A toy robot's black right track pod hangs on the end of its gear case by this inner half. Datum: x outward from the robot's middle, y behind its neck, z above the floor.

- Gear case: flat end at x = 41.5. Pilot holes for 2.3 x 8 mm screws with 4.4 heads at (−8.6, 7), (18, 8.3) and (9.4, 27). Locating holes, 2.1 across and right through the 1.4 mm end wall to the gears, at (−7, 17.5) and (14.5, 14).
- A 2.5 mm axle turns through at (7.5, 10.5).
- Outer half: meets at x = 55, same outline (nose radius 10 about −28.9, 12.9; tail 15.3 about 38.3, 18.2; roof at z 35). Its screws arrive at (−15, 13) and (22, 28.3), in sockets 0.8 deep.
- Rollers 11.6 x 3 at x = 55: (−30, 5.8), rising 1.7, and (39.7, 6.4), on 2 x 14 pins.
- A cover's 2.4 mm pegs enter at (−23, 24.3) and (37, 30).
- Worst load: 43 N upward at x = 65.
- 200,000 a year.

The load decides the mounting: 43 N acting 23.5 mm out from the case is 1.0 N m, which tries to tilt the pod. The screws lie nearly 20 mm apart in height, so they see roughly 50 N, mostly on the two low ones. Each head bears on a boss 6.4 mm across and 3 thick, which leaves 5 mm of screw in the case. A 1.2 mm rib ties the top boss to the roof. Two 2 mm pins, 1.2 long, locate the pod, so the screws only clamp.

The piece is moulded in black ABS and drawn sideways, with a 1.3 mm rim and a 1.5 mm side. Its tread ribs run that way too.

Two 4.4 mm bosses rise from the side wall to 0.8 mm past the joint, and enter the outer half's sockets. The roller bosses hold the rear pin with 0.03 mm of play, and give the front one a slot 1.7 mm longer. The axle has a 3.1 mm hole and doesn't touch.

The part in build123d (millimetres):

```python
"""Right pod inner. It is drawn as the left one, with x outward, and mirrored at the end, so the finished piece lies at negative x."""

import math
from build123d import *

X, Y, Z = Vector(1, 0, 0), Vector(0, 1, 0), Vector(0, 0, 1)
WALL, RIB = 1.5, 1.2
DRAFT, FINE_DRAFT = 1, 0.6  # walls; ribs and bores
CORNER_R = WALL / 2  # inside corners between walls
LINE_W, LINE_DEEP = 0.6, 0.3  # panel lines
PILOT_D, PILOT_DEEP, CLEAR_D, BOSS_D = 1.8, 7.5, 2.5, 4.4
SPIGOT = 0.8
POD_IN, POD_SEAM, POD_OUT, POD_WALL, POD_SOLE, POD_TOP = 41.5, 55, 68.4, 1.3, 2.9, 35
NOSE_Y, NOSE_R, TAIL_Y, TAIL_R = -28.9, 10, 38.3, 15.3
TREAD_H, TREAD_ROOT, TREAD_TIP, TREAD_PITCH, TREAD_FIRST, TREAD_COUNT = 1, 3.2, 1.8, 6.2, -25, 11
NOSE_TREADS, TAIL_TREADS = range(123, 250, 31), range(-69, 25, 23)  # degrees
NOSE_RINGS = (4, 2.4)
POD_SCREWS = [(-15, 13), (22, 28.3)]
SKIRT_PEGS = [(-23, 24.3), (37, 30)]
COVER_T = 1.3
HUMP_Y = 26
HUMP_Z = 20.3
HUMP_R = 25
AXLE_Y = 7.5
WHEEL_D = 21
SHANK_D = 2.5
ROLLER_D, ROLLER_W, ROLLER_YS, ROLLER_PIN = 11.6, 3, (-30, 39.7), (2, 14)
ROLLER_FLOAT = 1.7  # the front pins ride up in slots, so that the tyres keep the floor at a mat's edge of 2 mm, either way
ROLLER_LIFT = 0.6  # the rear pair stands above the tyres' lowest line; the robot rests back on it by one degree
ROLLER_SEATS = [(ROLLER_YS[0], ROLLER_D / 2, ROLLER_FLOAT), (ROLLER_YS[1], ROLLER_D / 2 + ROLLER_LIFT, 0)]  # y, z, travel
CASE_MOUNTS, LID_MOUNT, CASE_DOWELS, CASE_DOWEL_D = [(-8.6, 7), (18, 8.3)], (9.4, 27), [(-7, 17.5), (14.5, 14)], 2
MOUNT_SEAT = 3
MOUNT_SEAT_D = 6.4


def tan(degrees):
    return math.tan(math.radians(degrees))


def polar(radius, degrees, centre=(0, 0)):
    return centre[0] + radius * math.cos(math.radians(degrees)), centre[1] + radius * math.sin(math.radians(degrees))


def across(x):
    """The sketch plane at x, with y to the right and z up."""
    return Plane.YZ.offset(x)


def post(at, way, d, length, draft=FINE_DRAFT):
    """A boss, pin or bore that is d across at its start and widens by its draft."""
    plane = Plane(at, z_dir=way)
    return Solid.make_cone(d / 2, d / 2 + length * tan(draft), length, plane) if draft else Solid.make_cylinder(d / 2, length, plane)


def blade(at, way, size, length, draft=FINE_DRAFT):
    """A rib or pocket along an axis; size: its start, along the two other axes in the order x, y, z."""
    u, v = [axis for axis in (X, Y, Z) if not axis.dot(way)]
    rings = [Wire.make_polygon([Vector(at) + way * run + u * a * (size[0] / 2 + run * tan(draft)) + v * b * (size[1] / 2 + run * tan(draft))
                                for a, b in ((-1, -1), (1, -1), (1, 1), (-1, 1))]) for run in (0, length)]
    return Solid.make_loft(rings, ruled=True)


def pilot(at, way, deep=PILOT_DEEP):
    """The hole that a tapping screw cuts its thread in, with a lead-in."""
    return [post(Vector(at) + way * deep, -way, PILOT_D + 0.08 - 2 * deep * tan(FINE_DRAFT), deep + 1), post(Vector(at) + way * 0.35, -way, PILOT_D, 0.45, 40)]


NOSE, TAIL, HUMP = (NOSE_Y, POD_SOLE + NOSE_R), (TAIL_Y, POD_SOLE + TAIL_R), (HUMP_Y, HUMP_Z)


def from_seam(outline, way, length, draft=DRAFT):
    """An outline in y and z, carried from the pod's seam to one side with draft."""
    with BuildPart() as half:
        extrude(Plane.YZ * outline, length, dir=X, taper=draft)
        if way < 0:
            mirror(about=Plane.YZ, mode=Mode.REPLACE)
    return Pos(POD_SEAM, 0, 0) * half.solid()


def track_outline(inset=0):
    under = HUMP_R - COVER_T - 0.4
    with BuildSketch() as outline:
        with BuildLine():
            Line(polar(NOSE_R, 270, NOSE), polar(TAIL_R, 270, TAIL))
            ThreePointArc(*(polar(TAIL_R, a, TAIL) for a in (270, 330, 30)))
            Line(polar(TAIL_R, 30, TAIL), polar(under, 14, HUMP))
            ThreePointArc(*(polar(under, a, HUMP) for a in (14, 26, 39)))
            Polyline(polar(under, 39, HUMP), (-4, POD_TOP), (-33, 23.7), polar(NOSE_R, 114, NOSE))
            ThreePointArc(*(polar(NOSE_R, a, NOSE) for a in (114, 190, 270)))
        make_face()
        if inset:
            offset(amount=-inset, kind=Kind.INTERSECTION)
    return outline.face()


def treads(way, length):
    places = [(TREAD_FIRST + k * TREAD_PITCH, POD_SOLE, 270) for k in range(TREAD_COUNT)]
    places += [(*polar(NOSE_R, a, NOSE), a) for a in NOSE_TREADS] + [(*polar(TAIL_R, a, TAIL), a) for a in TAIL_TREADS]
    rib = Face(Wire.make_polygon([(-0.7, -TREAD_ROOT / 2 - 0.5), (TREAD_H, -TREAD_TIP / 2), (TREAD_H, TREAD_TIP / 2), (-0.7, TREAD_ROOT / 2 + 0.5)]))
    return [from_seam(Pos(y, z) * Rot(0, 0, a) * rib, way, length) for y, z, a in places]


def pod_width(way):
    return POD_OUT - POD_SEAM if way > 0 else POD_SEAM - POD_IN


def oblong(x, y, z, way, d, travel, length, draft=FINE_DRAFT):
    """A post along x that is drawn out upward by travel."""
    if not travel:
        return post((x, y, z), X * way, d, length, draft)
    with BuildPart() as slot:
        with BuildSketch(Plane((x, y, z + travel / 2), x_dir=Z, z_dir=X * way)):
            SlotCenterToCenter(travel, d)
        extrude(amount=length, taper=-draft)
    return slot.solid()


def roller_slots(way):
    return [oblong(POD_SEAM + way * (ROLLER_W / 2 + 0.25), y, z, -way, ROLLER_D + 1, travel, 3, 0) for y, z, travel in ROLLER_SEATS]


def roller_hubs(way):
    return [oblong(POD_SEAM + way * (ROLLER_W / 2 + 0.25), y, z, way, BOSS_D + (-0.2 if travel else 0.2), travel, 15) for y, z, travel in ROLLER_SEATS]


def pin_seats(way):
    """The rear pin is held, the front one is free in its slot."""
    return [oblong(POD_SEAM + way * (ROLLER_PIN[1] / 2 + 0.2), y, z, -way, ROLLER_PIN[0] + (0.1 if travel else 0.03), travel, ROLLER_PIN[1] / 2) for y, z, travel in ROLLER_SEATS]


def pod_room(way):
    """The room in a half, with round corners."""
    with BuildPart() as room:
        add(from_seam(track_outline(POD_WALL), way, pod_width(way) - WALL))
        fillet(room.edges() - room.faces().sort_by(Axis.X)[0 if way > 0 else -1].edges(), CORNER_R)
    return room.part


def pod_half(way, posts):
    """The hollow half with its treads, the bosses for the rollers' pins and the given posts."""
    with BuildPart() as half:
        add(from_seam(track_outline(), way, pod_width(way)))
        add(treads(way, pod_width(way) - 0.4))
        add(pod_room(way) - (roller_hubs(way) + posts), mode=Mode.SUBTRACT)
        add(roller_slots(way) + pin_seats(way), mode=Mode.SUBTRACT)
    return half.part


def nose_rings(x, way):
    with BuildPart() as rings:
        with BuildSketch(across(x)):
            with Locations((NOSE_Y + 2, NOSE[1] + 5.5)):
                for r in NOSE_RINGS:
                    Circle(r)
                    Circle(r - LINE_W, mode=Mode.SUBTRACT)
        extrude(amount=-way * (LINE_DEEP + 0.2))
    return rings.part


def pod_screws():
    return [(POD_SEAM + SPIGOT, y, z) for y, z in POD_SCREWS]


def make_left_pod_inner():
    mounts = [(POD_IN + MOUNT_SEAT, y, z) for y, z in (*CASE_MOUNTS, LID_MOUNT)]
    stay = blade((POD_IN + MOUNT_SEAT - 0.2, LID_MOUNT[0], (POD_SOLE + POD_TOP) / 2 + 6), -X, (RIB, POD_TOP - POD_SOLE - 9), MOUNT_SEAT)  # from above the axle past the top screw to the roof
    with BuildPart() as pod:
        add(pod_half(-1, [stay, *(post(at, -X, MOUNT_SEAT_D, MOUNT_SEAT, 10) for at in mounts)]))
        add([post(at, -X, BOSS_D, pod_width(-1)) for at in pod_screws()] + [post((POD_IN - 1.2, y, z), X, CASE_DOWEL_D, 2, 0) for y, z in CASE_DOWELS])
        add([nose_rings(POD_IN, -1), *(cut for at in pod_screws() for cut in pilot(at, -X, pod_width(-1) + SPIGOT - WALL))], mode=Mode.SUBTRACT)
        with BuildSketch(across(POD_IN)):
            with Locations(*CASE_MOUNTS, LID_MOUNT, *SKIRT_PEGS):
                Circle(CLEAR_D / 2)
            with Locations((AXLE_Y, WHEEL_D / 2)):
                Circle(SHANK_D / 2 + 0.3)
        extrude(amount=MOUNT_SEAT, mode=Mode.SUBTRACT)
    return pod.part


piece = make_left_pod_inner()

with BuildPart() as twin:
    add(piece)
    mirror(about=Plane.YZ, mode=Mode.REPLACE)

result = twin.part
```
